- Cover of a small dosing pump. It drops over the finished chassis and carries the control panel.
- Datum: x rearward from the front face, z from the bench.
- Chassis floor: 100 wide, top at z 10. Front upright: 44 wide, to z 75, with the pump head on it. Rear wall: 80 wide, outer face at x 162.5 at the floor, leaning forward 1 degree from there.
- Rear screws: M3 at y ±32, z 24 and 60. Sockets at y ±11, z 34, must stay reachable.
- Panel: board 75 x 37 behind a glued frame of 84 x 46, centre at z 126, read from above by a standing user.
- Motor and electronics give off heat inside.
- Neighbouring pumps stand 122 apart.
- Alcohol wipes; 1,200 a year.

A closed, wipeable cover at 1,200 a year justifies a mould. ABS gives a clean surface and bonds well to the panel's frame.

The shell is open below, 100 wide, 165 deep and up to z 156, with a 2.5 mm wall. Its sides draw in toward the top, so it leaves the mould and slips over the chassis easily. The upper front leans back about 6 degrees toward the user's eyes.

The panel window is about 78 x 40. The board passes through it, and the frame still has at least 2.5 mm all round for glue.

Two notches open to the lower rim: one for the upright, the other for the rear sockets. Their edges lean 3.2 degrees, so the mould's halves shut there without rubbing. The front notch's upper corners are rounded to only 1.5 mm, which leaves a gap of 0.4 mm to the upright's square corners. A rounding of 3 mm would overlap them by 0.1 mm, and hold the shell just off the floor.

Warm air collects under the roof, so five slots of 56 x 3 lie high in the rear wall, away from splashes at the front.

The model, in CadQuery:

```python
"""Aux shell."""

import math
import cadquery as cq

DRAFT = 1
SHUT_OFF = 3.2
SHEET = 2
CLEAR = {2.5: 2.9, 3: 3.4, 4: 4.5, 5: 5.5, 6: 6.6}  # clearance holes
AUX_PANEL = dict(board=(75, 37))
AUX_FOOT = 8
AUX_WALL = 2.5
AUX_PANEL_Z = 126
AUX_Z = AUX_FOOT + SHEET
AUX_ROWS = [(AUX_Z, 0, 50), (95, 1.5, 48.5), (101, 7, 48.3), (156, 13, 47.3)]  # z, front, half width
AUX_REAR = 165
AUX_UPRIGHT_W = 44
AUX_UPRIGHT_TOP = 74
AUX_REAR_SCREWS, AUX_REAR_NOTCH = [(y, h) for y in (-32, 32) for h in (16, 52)], (23, 44)  # y and height on the rear wall
AUX_VENT, AUX_VENT_Z = (56, 3), range(112, 141, 7)  # warm air leaves high in the rear wall


def slope(height, angle):
    return abs(height) * math.tan(math.radians(angle))


def between(rows, z):
    """The row at height z."""
    a, b = next((a, b) for a, b in zip(rows, rows[1:]) if z <= b[0] or b is rows[-1])
    return tuple(u + (v - u) * (z - a[0]) / (b[0] - a[0]) for u, v in zip(a, b))


AUX_PANEL_X = between(AUX_ROWS, AUX_PANEL_Z)[1]


def rounded(w, h, r, at=(0, 0, 0)):
    """A rectangle with round corners."""
    return cq.Sketch().rect(w, h).vertices().fillet(r).reset().moved(cq.Location(at))


def notch(half, top, foot, r, x0, x1):
    """A notch in a moulding's wall, which widens toward the rim."""
    wide = half + slope(top - foot, SHUT_OFF)
    return (
        cq.Workplane("YZ", origin=(x0, 0, 0))
        .polyline([(wide, foot), (half, top), (-half, top), (-wide, foot)])
        .close()
        .extrude(x1 - x0)
        .edges("|X and >Z")
        .fillet(r)
    )


def opening(w, h, r, z, x0, x1):
    """A rounded opening along X, which widens by the draft from x0 to x1."""
    grow = slope(x1 - x0, DRAFT)
    return (
        cq.Workplane("YZ", origin=(x0, 0, z))
        .placeSketch(
            rounded(w, h, r),
            rounded(w + 2 * grow, h + 2 * grow, r + grow, (0, 0, x1 - x0)),
        )
        .loft(ruled=True)
    )


def aux_plan(z, front, half, wall=0):
    x0, x1 = front + wall, AUX_REAR - slope(z - AUX_Z, DRAFT) - wall
    return rounded(x1 - x0, 2 * (half - wall), 6 - wall, ((x0 + x1) / 2, 0, z))


AUX_REAR_WALL = cq.Plane(
    origin=(AUX_REAR - AUX_WALL + slope(SHEET, DRAFT), 0, AUX_FOOT),
    xDir=(0, 1, 0),
    normal=(math.cos(math.radians(DRAFT)), 0, math.sin(math.radians(DRAFT))),
)

top = AUX_ROWS[-1][0]
inner = [AUX_ROWS[0], *((z - 1, *rest) for z, *rest in AUX_ROWS[1:3]), between(AUX_ROWS, top - AUX_WALL)]
room = (
    cq.Workplane("XY")
    .placeSketch(*[aux_plan(*row, AUX_WALL) for row in inner])
    .loft(ruled=True)
    .faces(">Z")
    .edges()
    .fillet(2.5)
)
shell = (
    cq.Workplane("XY")
    .placeSketch(*[aux_plan(*row) for row in AUX_ROWS])
    .loft(ruled=True)
    .faces(">Z")
    .edges()
    .fillet(5)
    .cut(room)
)

# the small radius clears the upright's square corners
shell = shell.cut(notch(AUX_UPRIGHT_W / 2 + 1, AUX_UPRIGHT_TOP + 1.5, AUX_Z - 1, 1.5, -90, 8))
shell = shell.cut(notch(AUX_REAR_NOTCH[0], AUX_FOOT + AUX_REAR_NOTCH[1], AUX_Z - 1, 4, AUX_REAR - 8, 260))

# The opening behind a bezel; a side core forms it.
board_w, board_h = AUX_PANEL["board"]
shell = shell.cut(opening(board_w + 2.4, board_h + 3, 2, AUX_PANEL_Z, AUX_PANEL_X + 8, AUX_PANEL_X - 90))

# Screw holes and vents; a side core forms them.
screw_holes = (
    cq.Workplane(AUX_REAR_WALL)
    .workplane(offset=-1)
    .pushPoints(AUX_REAR_SCREWS)
    .circle((CLEAR[3] + 0.2) / 2)
    .extrude(61)
)
shell = shell.cut(screw_holes)
for z in AUX_VENT_Z:
    shell = shell.cut(opening(*AUX_VENT, 1.4, z, AUX_REAR - 6, AUX_REAR + 60))

result = shell
```
